Between a robot's tool flange and its quick changer we need a piece that also lets the air hoses and signal wires out. They come down the middle in a bundle 13 mm thick, and the changer below is closed.

Datum is the flange's face; angles count anticlockwise, seen from below. Flange: 160 mm diameter, 80 mm pilot bore 8 mm deep, six M10 threads on a 125 mm circle, the first at 30°, one 10 mm pin on the same circle at 120°. Changer: 150 mm diameter, four M10 screws on a 92 mm circle, the first at 45°, which reach 18 mm into this piece, two 10 mm pin holes opposite each other on 125 mm, at 120° and 300°. The bundle leaves to one side, at 180°, through a bought slit insert, 34 mm wide and 40 mm high.

All of the robot's load passes through: 160 kg and 1,200 N m of twist at peak. What this piece weighs is lost to the payload. 400 a year.

The insert's height sets the thickness: a 40 mm slot under a 10 mm roof makes 50 mm. In 6061-T6 the piece weighs about 2.2 kg; in steel it would take 6.3 kg from the payload.

It is turned to 160 mm diameter with a 7 mm high boss that centres it in the flange's pilot. A 50 mm bore brings the bundle down, and the slot, 34 mm wide, leads from there to the rim. The slot is open below and the changer closes it, so hoses can be laid in before the changer goes on.

Six holes for M10 screws pass through, with counterbores 13 mm deep that sink the heads below the changer's face. The slot runs between two of them and leaves 5 mm to their counterbores. The changer's four screws have threads 22 mm deep and reach 18 mm into them: 1.8 times their diameter, within the 1.5 to 2 times that aluminium needs. One pin hole above and two below set the angles. The surface is anodised black.

The model, in CadQuery:

```python
"""Changer adapter."""

import math
import cadquery as cq

LEAD_IN = 0.8
SLIP = 0.04
THREAD_D, THREAD_PITCH, THREAD_L = 10, 1.5, 22
CLEARANCE = 11  # ISO 273
DOWEL_D, DOWEL_L = 10, 20  # ISO 2338
FLANGE_D = 160
FLANGE_CIRCLE, FLANGE_PILOT, FLANGE_DOWEL = 125, (80, 8), 120  # ISO 9409-1-125-6-M10
WRIST_TUBE_D = 50
ADAPTER_H, ADAPTER_SLOT = 50, (34, 40)
CHANGER_CIRCLE = 92


def turned(profile):
    """A solid turned about Z from its (radius, height) points."""
    return cq.Workplane("XZ").polyline(profile).close().revolve(360, (0, 0), (0, 1))


def drill_point(radius, point=140):
    """The height of a drill's conical point."""
    return radius / math.tan(math.radians(point / 2))


def tapped(size, pitch, thread):
    """A tapped hole's cutter, going down from the origin."""
    r, pilot, depth = size / 2, (size - pitch) / 2, thread + 3 * pitch
    return turned([
        (0, -depth - drill_point(pilot)), (pilot, -depth),
        (pilot, -thread), (r, -thread), (r, 0), (0, 0),
    ]).val()


def dowel_hole(diameter=DOWEL_D, length=DOWEL_L):
    """A reamed hole's cutter, going down from the origin."""
    r, pilot, depth = diameter / 2, (diameter - 0.15) / 2, length / 2 + 2
    return turned([
        (0, -depth - drill_point(pilot)), (pilot, -depth),
        (r, -depth), (r, 0), (0, 0),
    ]).val()


ADAPTER_SOLE = cq.Plane(origin=(0, 0, -ADAPTER_H), xDir=(1, 0, 0), normal=(0, 0, -1))

bore_r, flange_r = WRIST_TUBE_D / 2, FLANGE_D / 2
pilot_r, pilot_h = (FLANGE_PILOT[0] - SLIP) / 2, FLANGE_PILOT[1] - 1

body = turned([
    (bore_r, -ADAPTER_H),
    (flange_r - 4, -ADAPTER_H), (flange_r, -ADAPTER_H + 4),
    (flange_r, -1), (flange_r - 1, 0),
    (pilot_r, 0),
    (pilot_r, pilot_h - LEAD_IN), (pilot_r - LEAD_IN, pilot_h),
    (bore_r, pilot_h),
])

# flange screws
body = (
    body.copyWorkplane(cq.Workplane(ADAPTER_SOLE))
    .polarArray(FLANGE_CIRCLE / 2, 30, 360, 6)
    .cboreHole(CLEARANCE, 18, 13)
)

# changer screws
thread = tapped(THREAD_D, THREAD_PITCH, THREAD_L)
body = body.cut(
    cq.Workplane(ADAPTER_SOLE)
    .polarArray(CHANGER_CIRCLE / 2, 45, 360, 4)
    .eachpoint(lambda loc: thread.moved(loc), True)
)

# slot from the bore out through the rim
body = body.cut(
    cq.Workplane("XY", origin=(-FLANGE_D / 3, 0, ADAPTER_SLOT[1] - ADAPTER_H))
    .rect(2 * FLANGE_D / 3, ADAPTER_SLOT[0])
    .extrude(-(ADAPTER_SLOT[1] + 1))
)

# dowels: one to the flange, two to the changer
dowel = dowel_hole()
body = body.cut(
    cq.Workplane("XY")
    .polarArray(FLANGE_CIRCLE / 2, -FLANGE_DOWEL, 360, 1)
    .eachpoint(lambda loc: dowel.moved(loc), True)
)
result = body.cut(
    cq.Workplane(ADAPTER_SOLE)
    .polarArray(FLANGE_CIRCLE / 2, FLANGE_DOWEL, 360, 2)
    .eachpoint(lambda loc: dowel.moved(loc), True)
)
```
